Inside a telescopic boom, a steel tube of 80 × 100 mm with a 4 mm wall and 8 mm corner radii slides 500 mm in a larger one, with a nominal gap of 6 mm on every side. Near its rear end the inner tube needs a sliding piece on each of its four faces, fixed to it and resting on a steel shim of 0.3 to 2.5 mm that sets the play at 0.3 mm; the worst of them presses with about 5.5 kN. The boom moves slowly, gets damp and dusty, and is greased rarely. 600 pieces a year.

Slow sliding on steel with little grease suits acetal, which takes up hardly any water and so keeps its size. At 4.5 mm thick, the pad leaves 1.5 mm of the nominal gap for a 1.2 mm shim and the 0.3 mm of play.

The narrow face of the tube is flat over 64 mm between its corners, so a width of 62 mm suits all four faces. With a length of 80 mm, and less the screw holes, about 4,570 mm² remain: 5.5 kN make 1.2 MPa, low for acetal.

Four M4 countersunk screws hold the pad. Their countersinks are 11 mm wide, wider than the heads, which sink 1 mm below the running face. That millimetre can wear away before steel meets steel. The pad is milled from sheet, taped down, as it is too thin to clamp.

CAD program (CadQuery, mm):

```python
"""Rear wear pad."""

import cadquery as cq

PAD_L = 80
PAD_W = 62
PAD_T = 4.5
PAD_SINK = 11
PAD_HOLES = (6.2, 4.3)
PAD_SCREWS = [(x, y) for x in (-22, 22) for y in (-18, 18)]


result = (
    cq.Workplane("XY")
    .box(PAD_L, PAD_W, PAD_T, centered=(True, True, False))
    .edges("|Z")
    .fillet(4)
    .faces(">Z")
    .workplane(origin=(0, 0, PAD_T))
    .pushPoints(PAD_SCREWS)
    .cskHole(PAD_HOLES[1], PAD_SINK, 90)
)
```
